A toy's cross shaft drives an upright cam shaft through this pinion. It is also the shaft's bearing on one side and the seat of the clutch's spring. Distances are along the cross shaft, from the cam shaft's axis, which it crosses.

- Cross shaft: hexagon bar, 2.5 mm across flats. The pinion must slide on by hand. A clip on the shaft has its inner face at 12.7 mm. The shaft has 0.2 mm of end play each way.
- Case: inner wall at 9.8 mm, with a bearing bore of 5.5 to 5.75 mm beyond it.
- Mating crown wheel: acetal, 24 teeth, module 0.7, teeth from radius 7.9 to 9.5 mm, tips 3.8 mm and roots 5.2 mm from the cross shaft's axis. Ratio 2 to 1.
- Spring: 6.4 mm outside, 5.0 mm inside, pressing with 16 N toward the clip, its end at 6.6 mm.
- 85 mN m at most, 111 rpm, both ways, greased.
- One per toy, 200,000 toys a year.

At 85 mN m the teeth carry 85 / 4.2 = 20 N, the clutch's full slip load. The pinion has 12 teeth and a profile shift of +0.25, which thickens them at the root. They are 3.05 mm long and cover the crown's teeth from end to end. Nylon suits the acetal crown.

A hexagon cannot run in a bearing, so the pinion brings its own round journal. Its hub is 5.4 mm across and reaches into the case's bearing as far as the clip, which takes the spring's 16 N. The toothed part stops 0.15 mm short of the case wall, so the spring does not press it there. The shaft's end play of 0.2 mm can still bring the two together, but they then touch only lightly, in grease.

On the other side a spigot of 4.6 mm, 2 mm long, centres the spring. The bore is 2.62 mm across flats with a lead-in at both ends, so the pinion slips on by hand. At the hexagon's corners the hub still has about 1.2 mm of wall.

The part in build123d (millimetres):

```python
"""Clutch pinion. Its hub runs in the case, and its spigot centres the spring.

z runs along the cross shaft from the cam shaft's axis; the pinion lies on the negative side, its hub outward.
"""

import math
from build123d import *

HEX_SLIDE = 2.62
MODULE, SLOW_MODULE, BACKLASH = 0.5, 0.7, 0.07  # before and behind the clutch
CLUTCH_PINION = (12, 0.25)
CROSS_JOURNAL = 5.4
CLUTCH_SLEEVE_D = 4.6


def sin(a):
    return math.sin(math.radians(a))


def cos(a):
    return math.cos(math.radians(a))


def tan(a):
    return math.tan(math.radians(a))


def toward(at, distance, angle):
    return at[0] + distance * cos(angle), at[1] + distance * sin(angle)


CASE_NEAR = 9.8
MIDDLE_GEARS = (10.3, 12.7)
CLUTCH_X, CLIP_X = (-6.6, 7.6), MIDDLE_GEARS[1]  # the ends of the clutch's spring, and its clips
Z = Vector(0, 0, 1)
LEG_SIDE = Plane((0, 0, 0), x_dir=(1, 0, 0), z_dir=(0, -1, 0))  # sketches of (x, z)


def rod(d, at, way, length, draft=0.0):
    """A round boss or hole, d across where it starts; it narrows by draft degrees a side."""
    plane = Plane(at, z_dir=way)
    return Solid.make_cone(d / 2, d / 2 - length * tan(draft), length, plane) if draft else Solid.make_cylinder(d / 2, length, plane)


def outline(corners, grow=0.0):
    """A flat face through corners (u, v) or (u, v, radius), moved outward by grow."""
    points = [Vector(*c[:2]) for c in corners]
    if sum(a.cross(b).Z for a, b in zip(points, points[1:] + points[:1])) < 0:
        return outline(corners[::-1], grow)
    turns = []
    for before, at, after, corner in zip(points[-1:] + points, points, points[1:] + points[:1], corners):
        a, b = (at - before).normalized(), (after - at).normalized()
        at = at + (a + b).cross(Z) * (grow / (1 + a.dot(b)))
        radius = corner[2] + math.copysign(1, a.cross(b).Z) * grow if len(corner) > 2 else 0
        half = a.get_angle(b) / 2
        turns.append([at - a * radius * tan(half), at + (b - a).normalized() * radius * (1 / cos(half) - 1), at + b * radius * tan(half)] if radius > 0.05 else [at])
    edges = []
    for turn, following in zip(turns, turns[1:] + turns[:1]):
        edges += [Edge.make_three_point_arc(*turn)] if len(turn) == 3 else []
        edges += [Edge.make_line(turn[-1], following[0])] if (turn[-1] - following[0]).length > 1e-6 else []
    return Face(Wire(edges))


def prism(plane, corners, length, draft=0.0, grow=0.0):
    """The outline drawn out of its plane (backward if length is negative), narrowing by draft."""
    face = outline(corners, grow)
    solid = Solid.extrude_taper(face, Z * abs(length), draft) if draft else Solid.extrude(face, Z * abs(length))
    return (solid.mirror(Plane.XY) if length < 0 else solid).moved(plane.location)


def turned(corners, grow=0.0):
    """The outline (r, z) revolved about the z axis."""
    return Solid.revolve(outline(corners, grow).moved(LEG_SIDE.location), 360, Axis.Z)


def level(z):
    return Plane.XY.offset(z)


def hexagon(across, z0, z1):
    return prism(level(z0), [toward((0, 0), across / math.sqrt(3), 60 * k) for k in range(6)], z1 - z0)


def hex_bore(across, z0, z1):
    """A hexagon hole with a lead-in at each end."""
    return [hexagon(across, z0, z1), rod(across + 0.8, (0, 0, z0), Z, 0.5, 45), rod(across + 0.8, (0, 0, z1), -Z, 0.5, 45)]


def stud(d, at, way, length, lead_in=0.4):
    """A round pin with a chamfered end."""
    half = [(0, 0), (d / 2, 0), (d / 2, length - lead_in), (d / 2 - lead_in, length), (0, length)]
    return turned(half).moved(Plane(at, z_dir=way).location)


def spur(gear, z0, z1, tooth_at=0.0, module=MODULE):
    """Involute teeth of 20 degrees, with one tooth's middle at the angle tooth_at."""
    teeth, shift = gear
    pitch, addendum = module * teeth / 2, 0.7 if teeth < 10 else 0.9 if teeth < 14 else 1.0
    base, root, tip = pitch * cos(20), pitch - module * (1.25 - shift), pitch + module * (addendum + shift)
    roll = lambda r: math.degrees(math.tan(math.acos(min(base / r, 1))) - math.acos(min(base / r, 1)))
    half = lambda r: math.degrees((math.pi * module / 2 + 2 * shift * module * tan(20) - BACKLASH) / (2 * pitch)) + roll(pitch) - roll(r)
    flank = [root, (max(base, root) + tip) / 2 - 0.1, tip]
    edges = []
    for k in range(teeth):
        middle = tooth_at + 360 * k / teeth
        up, down = ([toward((0, 0), r, middle + way * half(r)) for r in flank[::-way]] for way in (-1, 1))
        edges += [Edge.make_three_point_arc(*up), Edge.make_line(up[-1], down[0]), Edge.make_three_point_arc(*down),
                  Edge.make_line(down[-1], toward((0, 0), root, middle + 360 / teeth - half(root)))]
    return Solid.extrude(Face(Wire(edges)), Z * (z1 - z0)).translate(Z * z0)


with BuildPart() as pinion:
    back, face = 0.15 - CASE_NEAR, CLUTCH_X[0]
    add([spur(CLUTCH_PINION, back, face, 180 / CLUTCH_PINION[0], SLOW_MODULE), stud(CROSS_JOURNAL, (0, 0, back), -Z, CLIP_X + back, 0.3), stud(CLUTCH_SLEEVE_D, (0, 0, face), Z, 2, 0.3)])
    add(hex_bore(HEX_SLIDE, -CLIP_X, face + 2), mode=Mode.SUBTRACT)

result = pinion.part
```
